Needed: the shaft that takes a belt pulley's torque into the hip reducer. z = 0 is the drive plate's outer face, on the hip axis, positive toward the reducer.

- Two 688 bearings (8 × 16 × 5, inner rings 10.6 outside) fill z = −13.5 to −3.5. A snap ring with a 13.3 bore holds them, up to z = −2.5.
- The reducer's wave generator starts at z = 5: bore 15, four M3 threads on a 21 circle. The pocket's floor below it is at z = −1.5.
- The pulley's 8 mm hub spans z = −25 to −15.5, with an M3 set screw at z = −22.
- A 6 × 2.5 magnet on the axis ends at z = −27.5, facing an angle sensor.

It carries 0.65 N m, 23 N of belt pull and the wave generator's thrust, at 1,500 rpm under load. The pod is closed, but may sweat. 400 a year.

The bearings fix the shaft at 8 mm, and that is ample: 0.65 N m twist it to 6.5 MPa. So the material can be chosen for turning and for the sensor. Stainless 303 cuts freely, resists damp and is practically non-magnetic, so it doesn't draw off the magnet's field.

One 8 mm diameter runs from the magnet's end to the bearings' shoulder, and is ground. Pulley, spacer and bearings all go on from that end. The shoulder is 10.4 across: it touches only the inner ring, and passes the snap ring freely. In a plain corner a grinding wheel leaves a radius, and anything over the bearing's own 0.2 mm holds the ring off the shoulder. So the wheel runs out into a groove against the shoulder, 1 wide and 0.2 deep; the twist in it is still only 7.5 MPa.

At the other end a flange, 28 across and 2.5 thick, carries the wave generator on a 14.98 pilot. The M3 screws go in from behind, and their 3 mm heads still clear the pocket's floor by 1 mm.

A flat, 5 long and 0.5 deep, takes the set screw, so its burr can't jam the pulley. The magnet is glued into a recess 1 mm deep, which centres it.

The part in FreeCAD (millimetres):

```python
"""Input shaft."""

import math

import FreeCAD as App
import Part
from FreeCAD import Vector

CLEAR = {2.5: 2.9, 3: 3.4, 4: 4.5, 5: 5.5}
LEAD_IN = 0.3
B688 = (8, 10.6, 16, 5)
WAVE_Z = 5
WAVE_BORE = 15
WAVE_PCD = 21
INPUT_BEARINGS, INPUT_FLANGE, INPUT_END = (-13.5, -8.5), 2.5, -26
SET_SCREW_Z = -22
FLAT_DEPTH = 0.5
MAGNET_SEAT = 6.1
MAGNET_SUNK = 1
INPUT_SHOULDER = INPUT_BEARINGS[1] + B688[3]
UNDERCUT, UNDERCUT_DEPTH = 1, 0.2  # the grinding wheel runs out into it, against the shoulder


def polar(radius, angle):
    return radius * math.cos(math.radians(angle)), radius * math.sin(math.radians(angle))


def ring(pcd, count, start=0):
    """The places of a bolt circle."""
    return [polar(pcd / 2, start + k * 360 / count) for k in range(count)]


def chamfered(profile):
    """A turned profile (radius, z) or (radius, z, chamfer), with its chamfers drawn."""
    points = []
    for before, here, after in zip(profile[-1:] + profile, profile, profile[1:] + profile[:1]):
        corner = Vector(here[0], 0, here[1])
        if len(here) > 2:
            for p in (before, after):
                direction = (Vector(p[0], 0, p[1]) - corner).normalize()
                points.append(corner + direction * here[2])
        else:
            points.append(corner)
    return points


def turned(profile):
    points = chamfered(profile)
    face = Part.Face(Part.makePolygon(points + points[:1]))
    return face.revolve(Vector(0, 0, 0), Vector(0, 0, 1), 360)


WAVE_HOLES = ring(WAVE_PCD, 4, 45)
INPUT_SHAFT = [(0, INPUT_END + MAGNET_SUNK), (MAGNET_SEAT / 2, INPUT_END + MAGNET_SUNK), (MAGNET_SEAT / 2, INPUT_END), (B688[0] / 2, INPUT_END, LEAD_IN),
               (B688[0] / 2, INPUT_SHOULDER - UNDERCUT), (B688[0] / 2 - UNDERCUT_DEPTH, INPUT_SHOULDER - UNDERCUT),
               (B688[0] / 2 - UNDERCUT_DEPTH, INPUT_SHOULDER), (5.2, INPUT_SHOULDER), (5.2, WAVE_Z - INPUT_FLANGE), (14, WAVE_Z - INPUT_FLANGE, LEAD_IN),
               (14, WAVE_Z, LEAD_IN), (WAVE_BORE / 2 - 0.01, WAVE_Z), (WAVE_BORE / 2 - 0.01, WAVE_Z + 3, LEAD_IN), (0, WAVE_Z + 3)]
SHAFT_FLAT = 5  # length of the set screw's flat

shaft = turned(INPUT_SHAFT)
for x, y in WAVE_HOLES:
    shaft = shaft.cut(Part.makeCylinder(CLEAR[3] / 2, INPUT_FLANGE + 2, Vector(x, y, WAVE_Z - INPUT_FLANGE - 1)))
shaft = shaft.cut(Part.makeBox(2 * FLAT_DEPTH, B688[0], SHAFT_FLAT,
                               Vector(B688[0] / 2 - FLAT_DEPTH, -B688[0] / 2, SET_SCREW_Z - SHAFT_FLAT / 2)))

result = shaft
Part.show(result)
```
